The elbow of the serving robot's arm needs a cover on its outer side that turns with the forearm. Datum: elbow axis at the outer face of the forearm's link, with outward positive.

The link is 4 mm thick. Its round end is 58 mm across, and a 22 mm wide strap leaves it forward. Behind it a hub, 57 mm across, lies from -4 to -14 and has M4 threads 17 mm ahead of and behind the axis; the link has clearance holes there. The pivot's screw head stands out to +4.5 on the axis. The fixed half of the elbow's cover, 70 mm across, ends at -15.35. The upper arm's covers end on a radius of 35.7 mm round the axis, and the forearm swings 55° against them. The forearm's own covers close round the strap and turn with it; the outer one ends on a radius of 35.3 mm, the inner one on 35.7 mm.

A pale trim ring, 44 mm outside, with a dark disc in it, both 2 mm thick, decorates the outer end. No screws may show. It carries only knocks and gets wiped. 100 a year.

Nothing but knocks loads this cover, and 100 a year is too few for a mould. So it is printed in tough resin with a 2.5 mm wall, sanded and painted.

It is a cup 70 mm across, which leaves 0.7 mm to the upper arm's covers as the elbow swings, and a seam of 0.3 mm to the forearm's outer cover, which turns with it. Its rim stops 0.7 mm short of the fixed half: enough to turn freely, too little for a fingertip. The inside is 65 mm wide and clears the link's 58 mm end.

Two 11.4 mm bosses stand on the link, 17 mm either side of the axis. The screws pass through 4 mm of cover and the link into the hub's threads. Their heads sink into 8.2 mm wells.

The wells open inside a recess, 44.4 mm wide and 2 mm deep, where the ring and disc are glued flush over them. A slot 23 mm wide in the rim lets the 22 mm strap out; the forearm's covers close what the strap leaves open. The outer edge is rounded to 12 mm.

CAD program (CadQuery, mm):

```python
"""Elbow outer cap. Z points outward from the robot's middle plane, so the brief's datum, the link's outer face, lies at z = 210; X points forward, along the strap."""

import cadquery as cq

WALL = 2.5
RUNNING = 0.7
FORE_Z, LINK_T = 208, 4  # middle plane of the forearm link, and its thickness
ELBOW_R, ELBOW_Z_SPAN, ELBOW_PART, ELBOW_EDGE = 35, (166, 234), 195, (6, 12)
RING_R, RING_T = (22, 19), 2
CLEAR = {3: 3.4, 4: 4.5, 5: 5.5}  # clearance holes by thread
FORE_LINK = (29, 22, 160)  # elbow end, strap, length
ELBOW_PCD = 34
LEDGE_T = 4

OUTER_CAP_SCREWS = [(ELBOW_PCD / 2, 0), (-ELBOW_PCD / 2, 0)]
face = ELBOW_Z_SPAN[1]
half = FORE_LINK[1] / 2
link = FORE_Z + LINK_T / 2
rim = ELBOW_PART + RUNNING / 2


def elbow_body(inset=0):
    return (
        cq.Workplane("XY", origin=(0, 0, rim))
        .circle(ELBOW_R - inset)
        .extrude(face - inset - rim)
        .faces(">Z")
        .edges()
        .fillet(ELBOW_EDGE[1] - inset)
        .rotate((0, 0, 0), (0, 0, 1), 120)
    )


def rods(places, diameter, start, end):
    """Cylinders square to a plane, for holes and bosses."""
    return cq.Workplane("XY", origin=(0, 0, start)).pushPoints(places).circle(diameter / 2).extrude(end - start)


cavity = (
    elbow_body(WALL)
    .cut(rods(OUTER_CAP_SCREWS, 11.4, link, face))
    .cut(rods([(0, 0)], 2 * RING_R[0] + 4, face - RING_T - WALL, face))
)
strap_slot = cq.Workplane("XY", origin=(22, -half - 0.5, ELBOW_PART)).box(
    50 - 22, 2 * half + 1, link + 0.4 - ELBOW_PART, centered=False
)

result = (
    elbow_body()
    .cut(cavity)
    .cut(strap_slot)
    .cut(rods(OUTER_CAP_SCREWS, CLEAR[4], 100, 300))
    .cut(rods(OUTER_CAP_SCREWS, 8.2, link + LEDGE_T, face))
    .cut(rods([(0, 0)], 2 * RING_R[0] + 0.4, face - RING_T, face))
)
```
